The snips spring open by themselves, and this piece locks them shut. A thumb must be able to work it from either face.

Datum: pivot centre at mid-thickness; x rearward, y to the upper handle, z across.

Upper handle: a rail 10 mm thick, underside y = 1, hook edge y = 4.7. The groove behind it starts at x = 20.5. The underside has two 90° notches, 0.77 mm deep, at x = 17.3 (locked) and 20.8 (free). A post stands at x = 33.2.

Lower handle: a rail of the same thickness, hook edge y = −4.7, ending at x = 27.8. Its upper side lies at y = −1.4 as far as x = 24.8, then slopes to y = −4.3 at the rail's end.

Both grooves are open to z = ±1.6. The gap between the handles gives y = ±7.5 from x = 22.5 back; forward of that it closes in a round of 10 mm radius, which ends near x = 12.5 at y = 0. A 9 mm spring stands at x = 40.5.

Locked, the rails pull apart with 14 N. A thumb may push 60 N along x at either end of travel. The piece must stay on the upper handle for good. Yearly need: 200,000.

Two thumb faces and one sliding body suggest an H: a plate on each face, joined by a 3.7 × 2.8 mm bridge between the handles. I mould it in acetal, which slides well on nylon and can flex for the snap. Two side actions form the catches and bridge.

The long catches hook 0.7 mm behind the upper rail, little enough to clip over once, and stay there. The short ones only slide into place, so they take a deeper 1.5 mm hold on the lower rail. They start at x = 24.5; after 3.5 mm of travel they stand 0.2 mm behind that rail's end. The bridge then meets the post. Forward, the long catches meet the groove's end.

A tongue 6.4 mm wide and 1 mm thick carries a round rib into the notches, with 0.25 mm of preload. At roughly 6 N/mm that is 1.5 N, enough to stop rattle.

The plates' inner faces clear the rails by 0.1 mm and are chamfered to lead over them. Each button is a 13.6 mm low dome.

The model, in FreeCAD:

```python
"""Lock slider."""

import FreeCAD as App
import Part
from FreeCAD import Vector
from math import cos, radians, sin, sqrt, tan

DRAFT = 1
PARTING = 0.15  # from this far off mid-thickness, the walls of the handles' rails lean in by the draft


def polar(r, angle):
    return r * cos(radians(angle)), r * sin(radians(angle))


LAND_HALF = 5
GROOVE_X = 20.5
RAIL_Y = 1
HOOK_Y = 4.7
SHORT_RAIL_END = 27.8
PAD_X, PAD_R, DOME_R, NOSE_R, CORNER_R = 28, 6.8, 5.3, 2.5, 2
PLATE = [(14, 0), (20.2, 6.3), (PAD_X, 6.4)]
PLATE_TOP, RIM_Z, DOME_Z, PAD_TOP, ROUND = 7.3, 7.7, 8.2, 8.7, 0.8
SIDE_PLAY, BRIDGE_PLAY, CATCH_PLAY = 0.1, 0.15, 0.02  # the spring keeps both catches on their rails
EASE_H, EASE_ANGLE = 0.8, 25  # chamfer round the plates' inner faces, which leads them over the rails and the spring's seats
TRAVEL = 3.5
LONG_BITE, LONG_END, CATCH_LAND, CATCH_Y = 0.7, 30.5, 0.3, 6.1
SHORT_BITE, SHORT_X, SHORT_END = 1.5, SHORT_RAIL_END + 0.2 - TRAVEL, 28.5
BRIDGE_X, BRIDGE_END, BRIDGE_T, LEDGE_X = 26, 29.7, 2.8, 19
TONGUE_W, TONGUE_T, SLIT, RIB_W = 6.4, 1, 1, 1.8
DETENT_X, DETENT_H = 17.3, 0.4  # the round rib seats on both flanks of a V-notch
PRELOAD = 0.25  # the tongue still presses in a notch when the slider has tipped in its play


def drafted(size, z):
    """Where a wall of a handle's rail stands at height z."""
    return size - (z - PARTING) * tan(radians(DRAFT))


def line(start, end):
    return Part.LineSegment(start, end).toShape()


def tangent_arc(start, tangent, end):
    """Arc that leaves start along the unit vector tangent."""
    chord = end - start
    lean = tangent + chord * (1 / chord.Length)
    return Part.Arc(start, start + lean * (chord.Length / lean.Length**2), end).toShape()


def plate_wire(z, inset=0):
    """Outline of the thumb plate at height z, moved inwards by inset."""
    points = [Vector(x, y, z) for x, y in PLATE[::-1]] + [Vector(x, -y, z) for x, y in PLATE[1:]]
    radii = [0, CORNER_R, NOSE_R, CORNER_R, 0]
    corners = []
    for i, (point, radius) in enumerate(zip(points, radii)):
        u = (points[i - 1] - point).normalize()
        v = (points[(i + 1) % len(points)] - point).normalize()
        half = u.getAngle(v) / 2
        bisector = (u + v).normalize()
        corner = point + bisector * (inset / sin(half))
        if radius:
            r = radius - inset
            corners.append([
                corner + u * (r / tan(half)),
                corner + bisector * (r / sin(half) - r),
                corner + v * (r / tan(half)),
            ])
        else:
            corners.append([corner])

    edges = []
    for i, corner in enumerate(corners):
        if len(corner) == 3:
            edges.append(Part.Arc(*corner).toShape())
        edges.append(line(corner[-1], corners[(i + 1) % len(corners)][0]))
    return Part.Wire(edges)


def make_slider():
    inner, eased, root = LAND_HALF + SIDE_PLAY, LAND_HALF + EASE_H, PLATE_TOP - 1
    reach, top = PAD_X - PLATE[0][0], RAIL_Y - BRIDGE_PLAY
    ease_w = EASE_H / tan(radians(EASE_ANGLE))

    # thumb plate with its nose
    plate = Part.Face(plate_wire(eased)).extrude(Vector(0, 0, PLATE_TOP - eased))
    plate = plate.makeFillet(ROUND, [e for e in plate.Edges if e.BoundBox.ZMin > PLATE_TOP - 0.01])
    chamfer = Part.makeLoft([plate_wire(LAND_HALF, ease_w), plate_wire(eased)], True, True)

    # round pad: a rim about a low dome
    dome_h = PAD_TOP - DOME_Z
    sphere_r = (DOME_R**2 + dome_h**2) / (2 * dome_h)
    dome_mid = Vector(DOME_R / 2, 0, PAD_TOP - sphere_r + sqrt(sphere_r**2 - (DOME_R / 2) ** 2))
    side, rim = Vector(PAD_R, 0, eased), Vector(PAD_R - 0.1, 0, RIM_Z)
    dome, peak = Vector(DOME_R, 0, DOME_Z), Vector(0, 0, PAD_TOP)
    centre, foot = Vector(0, 0, LAND_HALF), Vector(PAD_R - ease_w, 0, LAND_HALF)
    profile = Part.Wire([
        line(side, rim),
        tangent_arc(rim, (rim - side).normalize(), dome),
        Part.Arc(dome, dome_mid, peak).toShape(),
        line(peak, centre),
        line(centre, foot),
        line(foot, side),
    ])
    pad = Part.Face(profile).revolve(Vector(0, 0, 0), Vector(0, 0, 1), 360)
    pad.translate(Vector(PAD_X, 0, 0))
    slider = plate.multiFuse([chamfer, pad])

    # inner face, drafted both ways from the pad's centre
    points = [(0, -inner), polar(reach, 0.6 * DRAFT), (0, 0), polar(reach, 180 - 0.6 * DRAFT), (0, -inner)]
    profile = Part.makePolygon([Vector(PAD_X + x, -reach, inner + z) for x, z in points])
    slider = slider.cut(Part.Face(profile).extrude(Vector(0, 2 * reach, 0)))

    # long catch: clips once over the upper rail and rides on it; its front end stops at the groove's
    tip = LAND_HALF - LONG_BITE
    start, hook = drafted(GROOVE_X, tip), drafted(HOOK_Y, tip) + CATCH_PLAY
    points = [
        (hook, root),
        (hook, tip),
        (hook + CATCH_LAND, tip),
        (CATCH_Y, inner + SIDE_PLAY),
        (CATCH_Y, root),
        (hook, root),
    ]
    profile = Part.makePolygon([Vector(start, y, z) for y, z in points])
    long_catch = Part.Face(profile).extrude(Vector(LONG_END - start, 0, 0))

    # short catch: slides in behind the lower rail
    tip = LAND_HALF - SHORT_BITE
    short_catch = Part.makeBox(
        SHORT_END - SHORT_X,
        CATCH_Y - drafted(HOOK_Y, tip) - CATCH_PLAY,
        root - tip,
        Vector(SHORT_X, -CATCH_Y, tip),
    )

    # ledge beside the tongue: bears under the rail and keeps the slider from tipping
    ledge = Part.makeBox(
        BRIDGE_X - LEDGE_X,
        TONGUE_T,
        root - TONGUE_W / 2 - SLIT,
        Vector(LEDGE_X, top - TONGUE_T, TONGUE_W / 2 + SLIT),
    )
    slider = slider.multiFuse([long_catch, short_catch, ledge])
    mirrored = slider.mirror(Vector(0, 0, 0), Vector(0, 0, 1))

    # bridge between the plates, and the detent tongue that springs from it
    bridge = Part.makeBox(
        BRIDGE_END - BRIDGE_X, BRIDGE_T, 2 * root, Vector(BRIDGE_X, top - BRIDGE_T, -root)
    )
    z = -TONGUE_W / 2
    rib_start = Vector(DETENT_X - RIB_W / 2, top, z)
    rib_top = Vector(DETENT_X, RAIL_Y + DETENT_H + PRELOAD, z)
    rib_end = Vector(DETENT_X + RIB_W / 2, top, z)
    back_top = Vector(BRIDGE_END, top, z)
    back_bottom = Vector(BRIDGE_END, top - BRIDGE_T, z)
    front_bottom = Vector(BRIDGE_X, top - BRIDGE_T, z)
    round_start = Vector(BRIDGE_X, top - TONGUE_T - ROUND / 2, z)
    round_end = Vector(BRIDGE_X - ROUND / 2, top - TONGUE_T, z)
    tongue_end = Vector(DETENT_X - RIB_W / 2, top - TONGUE_T, z)
    profile = Part.Wire([
        Part.Arc(rib_start, rib_top, rib_end).toShape(),
        line(rib_end, back_top),
        line(back_top, back_bottom),
        line(back_bottom, front_bottom),
        line(front_bottom, round_start),
        tangent_arc(round_start, Vector(0, 1, 0), round_end),
        line(round_end, tongue_end),
        line(tongue_end, rib_start),
    ])
    tongue = Part.Face(profile).extrude(Vector(0, 0, TONGUE_W))
    return slider.multiFuse([mirrored, bridge, tongue]).removeSplitter()


result = make_slider()
Part.show(result)
```
